Below the body of a round patrol robot, a skirt hides the wheels; this piece covers the right side from the front skirt to the back, 60 a year. Heights are from the floor and angles from straight ahead round the right side. The body shell above begins at 180 mm with a radius of 340 mm; the front skirt ends on a plane 200 mm ahead of the robot's middle and the left rear piece at the centre plane, both with the same profile. Brackets take M4 screws at 76, 104, 149 and 168 degrees, 169 mm high. Ultrasonic heads with 15.8 mm barrels sit at 86 and 155 degrees, 157 mm high, and a charging contact with an M8 stud at 175 degrees, 160 mm high. A scanner's beam passes beneath at 85 mm, and shoes and luggage knock the outside.

I form this piece from 4 mm ABS, which takes knocks and needs only a cheap tool. Its neighbours share the profile, so a whole ring is formed at once and cut into the three pieces.

The skirt runs from 92 to 178 mm. That leaves 7 mm over the scanner's beam and 2 mm under the body shell. The radius shrinks from 340 mm at the top to 326 at the hem, steeply only near the bottom, so the hem is rounded inward and the ring still leaves its tool in one direction.

Each cut stands 0.5 mm back from its plane, which makes 1 mm seams. The holes are drilled square to the surface: 5.5 mm for the M4 screws, so that bracket errors are taken up, 16 mm for the ultrasonic heads, and 8.5 mm for the contact's stud.

CAD program (FreeCAD, mm):

```python
"""Rear skirt right."""

import FreeCAD as App
import Part
from FreeCAD import Vector

SKIRT = [(318, 85), (326, 92), (331, 103), (335, 122), (338, 152), (341, 195)]
WALL = 4
SEAM = 1
SKIRT_LOW = 92
SKIRT_TOP = 179
SKIRT_SEAM_Y = -200
SONAR_HOLE = 16
SHELL_HOLE = 5.5

# Places are (bearing, z), with bearing 0 straight ahead, along -y
SKIRT_SONAR_Z = 157
FLANK_SONARS, REAR_SONARS = [(-86, SKIRT_SONAR_Z)], [(-155, SKIRT_SONAR_Z)]
CONTACTS = [(-175, 160)]
SKIRT_SCREWS = [(-168, 169), (-149, 169), (-76, 169), (-104, 169)]
SHELL_HOLES = {SHELL_HOLE: SKIRT_SCREWS, SONAR_HOLE: FLANK_SONARS + REAR_SONARS, 8.5: CONTACTS}
FAR = 450


def spline(points):
    curve = Part.BSplineCurve()
    curve.interpolate(points)
    return curve.toShape()


meridian = spline([Vector(x, 0, z) for x, z in SKIRT])


def outward(t):
    """The direction square to the skin, pointing out."""
    tangent = meridian.tangentAt(t)
    return Vector(tangent.z, 0, -tangent.x)


def beside(distance, count=60):
    """Points at a distance under the skin."""
    first, last = meridian.FirstParameter, meridian.LastParameter
    parameters = [first + (last - first) * k / count for k in range(count + 1)]
    return [meridian.valueAt(t) - outward(t) * distance for t in parameters]


def crossing(value, low=0.0, high=1.0):
    """Where a value that is negative at low and positive at high passes zero."""
    for _ in range(40):
        middle = (low + high) / 2
        low, high = (middle, high) if value(middle) < 0 else (low, middle)
    return high


def drill(d, bearing, z):
    """A cylinder square through the skin at a bearing and height."""
    t = crossing(lambda t: meridian.valueAt(t).z - z, meridian.FirstParameter, meridian.LastParameter)
    axis = outward(t)
    cylinder = Part.makeCylinder(d / 2, 4 * WALL, meridian.valueAt(t) - axis * (3 * WALL), axis)
    return cylinder.rotated(Vector(0, 0, 0), Vector(0, 0, 1), bearing - 90)


# Wall section, revolved about the z axis
outer = beside(0)
inner = beside(WALL)
section = Part.Face(Part.Wire([
    meridian,
    Part.makeLine(outer[-1], inner[-1]),
    spline(inner),
    Part.makeLine(inner[0], outer[0]),
]))
band = section.revolve(Vector(0, 0, 0), Vector(0, 0, 1), 360)

# The right rear portion, half a seam short of its neighbours
portion = Part.makeBox(
    FAR - SEAM / 2,
    FAR - SKIRT_SEAM_Y - SEAM / 2,
    SKIRT_TOP - SEAM - SKIRT_LOW,
    Vector(-FAR, SKIRT_SEAM_Y + SEAM / 2, SKIRT_LOW),
)
skirt = band.common(portion)

drills = [drill(d, bearing, z) for d, spots in SHELL_HOLES.items() for bearing, z in spots]

result = skirt.cut(drills)
Part.show(result)
```
